Design the front of the working drawer in a 1:12 dollhouse bedside table. It is the most visible piece, and 5,000 are needed a year.

Datum: middle of the opening's lower edge, in the plane of the legs' front faces.
- The opening is 37 mm wide and 11.5 mm high, with 5.5 mm legs beside it, an apron 3 mm high or more below and a table top above. The front must stop the drawer against this frame.
- The box has a 1.5 mm bottom, with its underside at the datum. On it stand side walls 1.5 mm thick and 9.4 mm high, outer faces 36.4 mm apart. They start at the datum plane, and the front must locate them.
- Two handle pins with 0.8 mm shanks sit 4.3 mm to either side, 4 mm up. Their shanks reach 4.6 mm past the face. A plate 11.4 x 6.4 mm, centred on them, needs a flat seat.
- Pull: 5 N straight out, shared by the pins.
- Room: 5 mm forward of the datum.

Two jobs meet here: covering the opening and setting the width of the box. The piece is maple, sawn, then routed on both faces and drilled before painting.

The outer part is 40 x 13 x 3.5 mm. It laps each leg by 1.5 mm and the apron by 2 mm, which stops the drawer and hides its play there. It clears the table top by 0.5 mm.

On the back is a tongue 33.4 x 9.4 mm, 1.5 mm deep. The side walls are glued against its ends and the bottom under it, so one routed width fixes the box.

The face is rounded 3 mm along the top and 2 mm at the bottom and ends. That leaves a flat band 8 mm high, with the pins on its centre line.

The 0.9 mm pin holes go through 5 mm of wood, so glue can be applied from behind. Each shank has 11.6 mm² of bond, or 0.22 MPa at 2.5 N.

The model, in OpenSCAD:

```openscad
/* Drawer front. z = 0 is its lower edge, 2 mm below the datum; y = 0 is the
   plane of the legs' front faces, and the face looks to -y. */

$fn = 96;

WIDTH = 50;
HEIGHT = 63.5;
TOP_T = 3.5;
SIDE_OVERHANG = 1;
LEG = 5.5;
LEG_H = HEIGHT - TOP_T;
LEG_X = WIDTH / 2 - SIDE_OVERHANG - LEG / 2;
SPAN_X = 2 * LEG_X - LEG;
FLOOR_Z = 48.5;  // face that the drawer slides on
THIN = 1.5;  // stock of floor and box
FRONT_W = 40;
FRONT_H = 13;
FRONT_T = 3.5;
FRONT_Z = 46.5;
FRONT_R = 2;
FRONT_UPPER_R = 3;
PLAY = 0.6;  // of the bare box in its opening; paint takes 0.2 of it
BOX_W = SPAN_X - PLAY;
BOX_H = LEG_H - FLOOR_Z - PLAY;
INSIDE_W = BOX_W - 2 * THIN;
INSIDE_H = BOX_H - THIN;
BOSS = 1.5;  // depth of the rebate that takes the box
PULL_Z = 52.5;
POST_X = 4.3;
POST_HOLE = 0.9;

EPS = 0.01;

// Points of a quarter circle, counterclockwise from angle a
function quarter(centre, r, a) =
    let (n = $fn / 4)
    [for (i = [0:n]) centre + r * [cos(a + 90 * i / n), sin(a + 90 * i / n)]];

module section() {
    rotate([90, 0, 90])
        linear_extrude(FRONT_W + 2 * EPS, center = true)
            polygon(concat(
                [[0, 0], [0, FRONT_H]],
                quarter([FRONT_UPPER_R - FRONT_T, FRONT_H - FRONT_UPPER_R], FRONT_UPPER_R, 90),
                quarter([FRONT_R - FRONT_T, FRONT_R], FRONT_R, 180)
            ));
}

module plan() {
    translate([0, 0, -EPS])
        linear_extrude(FRONT_H + 2 * EPS)
            polygon(concat(
                [[FRONT_W / 2, 0], [-FRONT_W / 2, 0]],
                quarter([FRONT_R - FRONT_W / 2, FRONT_R - FRONT_T], FRONT_R, 180),
                quarter([FRONT_W / 2 - FRONT_R, FRONT_R - FRONT_T], FRONT_R, 270)
            ));
}

module boss() {
    translate([-INSIDE_W / 2, -EPS, FLOOR_Z + THIN - FRONT_Z])
        cube([INSIDE_W, BOSS + EPS, INSIDE_H]);
}

module front() {
    difference() {
        union() {
            intersection() {
                section();
                plan();
            }
            boss();
        }
        for (x = [-POST_X, POST_X])
            translate([x, -FRONT_T - EPS, PULL_Z - FRONT_Z])
                rotate([-90, 0, 0])
                    cylinder(d = POST_HOLE, h = FRONT_T + BOSS + 2 * EPS);
    }
}

front();
```
